Closing the inner side of a wheel's hub motor, this part turns with the wheel and forms the flange that the tyre's inner bead leans on. With z outward from the arm's face, it meets the motor housing at z 18.5, enters its 148 mm bore, and is held by six M4 screws on 156.5 mm. It carries a 40 x 12 mm bearing at z 13 to 25 and a 35 x 7 mm lip seal at z 4 to 11. A fixed flange, 34 mm across, ends at z 3. Inside, a fixed circuit board with its screw heads reaches down to z 22 between radii 28 and 68.5. The tyre needs a flange of 182 mm diameter. The bearing loads the part with up to 1.3 kN when the wheel skids sideways. Water must stay out; 400 a year.

Bearing, seal and spigot have to share one axis, which makes this a turned part. I use 6061-T6 bar in two chuckings, then mill the recess and the screw holes.

The flange is 182 mm across and 3 mm thick. A 147.95 mm spigot centres the cover in the housing and reaches to z 25. Its groove takes a 2 mm O-ring, squeezed by 22 %.

Between spigot and hub a recess leaves a 2 mm web. This clears the board's screw heads by 4.5 mm and saves mass in a part that is unsprung. The hub keeps 3.5 mm of wall round the bearing, and its outside widens as a cone into the web, which spreads the bearing's load. The hub begins at z 3.5, so it passes the fixed flange by 0.5 mm. A small shoulder between the two seats stops the bearing.

The model, in OpenSCAD:

```openscad
// Motor cover. Closes the motor and is the rim's inner flange.

$fn = 360;

FLANGE_D = 182;
BEAD_Z = 18.5;
RIM_PCD = 156.5;
RIM_SCREWS = 6;
MAGNET_OD = 148;
BEARING = [17, 40, 12];
BEARING_Z = 13;
ABUTMENT = 34;
SEAL = [22, 35, 7];
COVER_Z = 15.5;
COVER_WEB = 2;
HUB_Z = 3.5;
HUB_D = 50;
SPIGOT_Z = 25;
COVER_RECESS = [23.5, 70.5];
GROOVE_D = 144.9;
GROOVE_Z = [20.6, 23.25];
CLEAR_M4 = 4.5;

RACE_R = BEARING[1] / 2;
BEARING_W = BEARING[2];
SEAT_R = RACE_R - 0.01;

// Half sections as [radius, z], in order around the profile.
COVER_OUTSIDE = [
    [HUB_D / 2 - 3, HUB_Z],
    [HUB_D / 2 - 2, HUB_Z + 1],
    [HUB_D / 2 + 4, COVER_Z],
    [FLANGE_D / 2 - 1, COVER_Z],
    [FLANGE_D / 2, COVER_Z + 1],
    [FLANGE_D / 2, BEAD_Z - 0.5]
];
COVER_INSIDE = [
    [FLANGE_D / 2 - 0.5, BEAD_Z],
    [MAGNET_OD / 2 - 0.025, BEAD_Z],
    [MAGNET_OD / 2 - 0.025, SPIGOT_Z - 0.5],
    [MAGNET_OD / 2 - 0.525, SPIGOT_Z]
];
COVER_SEAT = [
    [RACE_R + 0.5, BEARING_Z + BEARING_W],
    [SEAT_R, BEARING_Z + BEARING_W - 0.5],
    [SEAT_R, BEARING_Z],
    [ABUTMENT / 2 - 1, BEARING_Z]
];
COVER_SEAL = [
    [ABUTMENT / 2 - 1, HUB_Z + SEAL[2] + 0.5],
    [SEAL[1] / 2, HUB_Z + SEAL[2] + 0.5],
    [SEAL[1] / 2, HUB_Z + 1],
    [SEAL[1] / 2 + 0.5, HUB_Z]
];

// A ring with a rectangular section, standing on z = 0.
module tube(inner_r, outer_r, height) {
    linear_extrude(height)
        difference() {
            circle(outer_r);
            circle(inner_r);
        }
}

// A hole through a wall.
module pierce(diameter, reach = 8) {
    cylinder(d = diameter, h = 2 * reach, center = true);
}

module cover() {
    difference() {
        rotate_extrude()
            polygon(concat(COVER_OUTSIDE, COVER_INSIDE, COVER_SEAT, COVER_SEAL));

        translate([0, 0, GROOVE_Z[0]])
            tube(GROOVE_D / 2, MAGNET_OD / 2, GROOVE_Z[1] - GROOVE_Z[0]);

        translate([0, 0, COVER_Z + COVER_WEB])
            tube(COVER_RECESS[0], COVER_RECESS[1], SPIGOT_Z - COVER_Z);

        for (k = [0 : RIM_SCREWS - 1])
            rotate([0, 0, 360 * k / RIM_SCREWS])
                translate([RIM_PCD / 2, 0, COVER_Z])
                    pierce(CLEAR_M4);
    }
}

cover();
```
